One part joins a welding arm's turret, above, to its slewing reducer, below, and carries the slewing motor. Datum: slewing axis and the part's underside; x ahead; mm.

- Reducer: spigot 120, 4 high; eight M8 from below on 248, the first at 22.5°; clocking pin 6 at (100, 0).
- Motor, from above, at (-58, -82): pilot 114.3, 8 high; four M12 on 200, at 45°. Its 32 mm gear passes down into the reducer, and the distance of the two axes sets the mesh.
- Turret foot: M10 at (±90, 45) and (±75, 118), screwed from below before the reducer goes on; dowels 10 at (±105, 82), 15 deep.
- Cables rise from the reducer's 60 mm bore, on the axis, to a 56 mm hole in the foot at (0, 49).
- A 6 mm pin at (115, 150) marks zero.
- Torque 2,200 N m peak; tilting moment about 1.1 kN m.
- Six a year.

The gear mesh decides how this is made: the reducer's 120 recess and the motor's 114.3 recess must lie at a true distance of 100.4 mm. Both are milled in one plate. I take ground 6061 tooling plate, already flat, so only outline, recesses and holes remain to be cut.

At 30 thick it holds the M8 threads, 17 deep from below, and the motor's recess, 9 deep from above. The M10 heads sink 11 into the underside, so the reducer lies flat over them, and 19 mm stays under each head.

Peak torque passes to the turret through two dowels 210 apart: 2,200 / 0.21 = 10.5 kN each. On 10 x 15 mm that is 70 MPa, which the aluminium bears without help from friction.

The cables lean on their way up, so their 64 mm hole sits between the bore below and the hole above, at y 28. The outline wraps round motor and reducer in plain arcs.

CAD program (FreeCAD, mm):

```python
"""Turret plate."""

import math
import FreeCAD as App
import Part
from FreeCAD import Vector

PITCH = {3: 0.5, 4: 0.7, 5: 0.8, 6: 1, 8: 1.25, 10: 1.5, 12: 1.75, 16: 2, 24: 3}  # ISO 261 coarse
CLEAR = {3: 3.4, 4: 4.5, 5: 5.5, 6: 6.6, 8: 9, 10: 11, 12: 13.5, 16: 17.5}  # ISO 273 medium
SPOT = {4: 8, 6: 11, 8: 15, 10: 18, 12: 20}  # counterbores
CENTRE = [(0, 0)]


def ring(count, pcd, start=0, about=(0, 0)):
    """Points evenly spaced on a pitch circle."""
    turns = [math.radians(start + 360 * k / count) for k in range(count)]
    return [(about[0] + pcd / 2 * math.cos(a), about[1] + pcd / 2 * math.sin(a)) for a in turns]


def grid(xs, ys):
    return [(x, y) for x in xs for y in ys]


def polar(r, angle, about=(0, 0)):
    return ring(1, 2 * r, angle, about)[0]


J1_SERVO = (176, 190, 114.3, 24, 35, 200, 12)
J1_CASE_SCREWS = ring(8, 248, 22.5)
J1_SPIGOT = (120, 4)
J1_DOWELS = [(100, 0)]
J1_MOTOR_AT = (-58, -82)
J1_ZERO_AT = (115, 150)
DOWEL = 6
PLATE_T = 30
PLATE_OUTLINE = [(-128, -152, 36), (12, -152, 36), (0, 0, 170), (115, 115, 45), (-115, 115, 45)]
PLATE_CABLE = (0, 28)
FOOT_SCREWS = [(-90, 45), (90, 45), (-75, 118), (75, 118)]
FOOT_DOWEL, FOOT_DOWELS, DOWEL_DEPTH = (10, 30), grid((-105, 105), [82]), 15.5  # ISO 2338
PLATE_CABLE_D = 64
PLATE_GEAR_D = 44
PLATE_PILOT_DEPTH = 9


def motor_screws(servo, about=(0, 0), angle=0):
    return ring(4, servo[5], 45 + angle, about)


def bore(shape, d, z0, z1, at=CENTRE):
    for x, y in at:
        shape = shape.cut(Part.makeCylinder(d / 2, z1 - z0, Vector(x, y, z0)))
    return shape


def tap(shape, m, z0, z1, at=CENTRE):
    """A blind thread from z0 up to z1, drilled two pitches deeper."""
    shape = bore(shape, m, z0, z1, at)
    return bore(shape, round((m - PITCH[m]) * 20) / 20, z1, z1 + 2 * PITCH[m], at)


def outline(circles):
    """The outline that runs anticlockwise round circles (x, y, r)."""
    ways = [math.degrees(math.atan2(b[1] - a[1], b[0] - a[0]) - math.acos((a[2] - b[2]) / math.dist(a[:2], b[:2])))
            for a, b in zip(circles, circles[1:] + circles[:1])]
    edges = []
    for k, (x, y, r) in enumerate(circles):
        sweep = (ways[k] - ways[k - 1]) % 360
        arc = [Vector(*polar(r, ways[k - 1] + sweep * part, (x, y)), 0) for part in (0, 0.5, 1)]
        after = circles[(k + 1) % len(circles)]
        end = Vector(*polar(after[2], ways[k], after[:2]), 0)
        edges += [Part.Arc(*arc).toShape(), Part.LineSegment(arc[2], end).toShape()]
    return Part.Face(Part.Wire(edges))


part = outline(PLATE_OUTLINE).extrude(Vector(0, 0, PLATE_T))
part = bore(part, J1_SERVO[2], PLATE_T - PLATE_PILOT_DEPTH, PLATE_T, [J1_MOTOR_AT])
part = bore(part, PLATE_GEAR_D, 0, PLATE_T, [J1_MOTOR_AT])
part = bore(part, PLATE_CABLE_D, 0, PLATE_T, [PLATE_CABLE])
part = bore(part, J1_SPIGOT[0], 0, J1_SPIGOT[1] + 0.5)  # H7; with the motor's pilot, it sets the mesh of the input gear
part = bore(part, DOWEL + 0.02, 0, PLATE_T, J1_DOWELS + [J1_ZERO_AT])
part = bore(part, 12, 0, PLATE_T, motor_screws(J1_SERVO, J1_MOTOR_AT))
part = tap(part, 8, 0, 17, J1_CASE_SCREWS)
part = bore(part, FOOT_DOWEL[0] + 0.02, PLATE_T - DOWEL_DEPTH, PLATE_T, FOOT_DOWELS)
part = bore(part, CLEAR[10], 0, PLATE_T, FOOT_SCREWS)
part = bore(part, SPOT[10], 0, 11, FOOT_SCREWS)

result = part
Part.show(result)
```
